The cap is the closed end of a small outrunner's rotor and ties its magnet ring to the shaft. All heights are upward from its outer face.

- Shaft collar 2.02 mm, ±0.003, with a stop shoulder at 1.1 mm. It transmits 1.9 mN m.
- Steel magnet ring: bore 9.70 mm, outside 10.5 mm, lower edge at 0.4 mm. It is pressed on and must run true.
- Twelve magnets, evenly spaced, each 23 degrees wide, between radii 4.15 and 4.83 mm, with lower ends at 1.7 mm. They need spacing while their adhesive cures.
- Fixed coils begin at 1.4 mm height, out to radius 3.5 mm. The stator's teeth begin at 2.0 mm, out to radius 4.0 mm.
- Six propeller pads bear on the outer face beyond radius 4.75 mm.
- Cooling air must reach the coils.
- Up to 65,250 rpm; 400,000 a year.

Running true decides the process: bore, rim and lip are turned in one chucking. I use 6061-T6 aluminium, because the cap carries no flux and should be light.

The web is 1.1 mm thick, 0.3 mm clear of the coils. Its 2.00 mm bore is pressed on the collar. Even in the middle of the tolerances, 0.015 mm tight, the aluminium yields round the bore, so this joint is made once.

The rim is 9.716 mm outside, 0.016 mm tight in the ring. A 0.4 mm lip sets the ring's height and gives the propeller pads a flat face. Inside, an 8.5 mm recess clears the stator's teeth by 0.25 mm.

Twelve pockets, 2 mm wide and 0.5 mm deep, are milled in the rim's top. The magnets stand in them, so no spacing jig is needed. Three curved vents, 2.2 mm wide, open the web to air and leave three spokes about 1.1 mm wide.

The part in FreeCAD (millimetres):

```python
"""Rotor cap. The bell's vented end; the ring stands on its lip, the magnets between the teeth of its rim.
The outer face, from which the brief's heights are measured, lies at z = 13.3 (BELL_Z); z is upward."""

import math
import FreeCAD as App
import Part
from FreeCAD import Vector

COLLAR_D = 2
LEAD_IN = 0.1
PRESS_LEAD_IN = 0.3
BELL_D = 10.5
BELL_T = 0.4
BELL_Z = 13.3
CAP_T, CAP_RECESS_D, VENT_R, VENT_W, VENT_ARC = 1.1, 8.5, 3, 2.2, 54
CAP_LIP, CAP_PRESS = 0.4, 0.016  # the ring is pressed on the cap, down to its lip
POLES = 12
MAGNET_Z = 15
MAGNET_ARC = 23
POCKET_W, POCKET_H = 2, 0.5  # a pocket in the cap's rim spaces each magnet
BLADES = 3


def polar(r, angle, x=0, y=0):
    return x + r * math.cos(math.radians(angle)), y + r * math.sin(math.radians(angle))


def turned(*profile):
    """A round piece about z from its half section: radius, height."""
    points = [Vector(r, 0, z) for r, z in profile]
    face = Part.Face(Part.makePolygon(points + points[:1]))
    return face.revolve(Vector(0, 0, 0), Vector(0, 0, 1), 360)


def vent(angle):
    """A round-ended slot along an arc about z, centred on the angle."""
    start, end = angle - VENT_ARC / 2, angle + VENT_ARC / 2
    inner, outer = VENT_R - VENT_W / 2, VENT_R + VENT_W / 2
    points = [Vector(x, y, BELL_Z) for x, y in (
        polar(outer, start), polar(outer, angle), polar(outer, end),
        polar(VENT_W / 2, end + 90, *polar(VENT_R, end)),
        polar(inner, end), polar(inner, angle), polar(inner, start),
        polar(VENT_W / 2, start - 90, *polar(VENT_R, start)))]
    points.append(points[0])
    edges = [Part.Arc(*points[i:i + 3]).toShape() for i in (0, 2, 4, 6)]
    return Part.Face(Part.Wire(edges)).extrude(Vector(0, 0, CAP_T))


rim, web, lip, top = (BELL_D - 2 * BELL_T + CAP_PRESS) / 2, BELL_Z + CAP_T, BELL_Z + CAP_LIP, MAGNET_Z + POCKET_H
cap = turned((COLLAR_D / 2, BELL_Z), (BELL_D / 2, BELL_Z), (BELL_D / 2, lip), (rim, lip), (rim, top - PRESS_LEAD_IN), (rim - LEAD_IN, top),
             (CAP_RECESS_D / 2, top), (CAP_RECESS_D / 2, web), (COLLAR_D / 2 + LEAD_IN, web), (COLLAR_D / 2, web - LEAD_IN))
for k in range(BLADES):
    cap = cap.cut(vent((k + 0.5) * 360 / BLADES))

pocket = Part.makeBox(POCKET_W, POCKET_W, POCKET_H, Vector(rim - POCKET_W / 2, -POCKET_W / 2, MAGNET_Z))
for k in range(POLES):
    cap = cap.cut(pocket.rotated(Vector(0, 0, 0), Vector(0, 0, 1), MAGNET_ARC / 2 + k * 360 / POLES))

result = cap
Part.show(result)
```
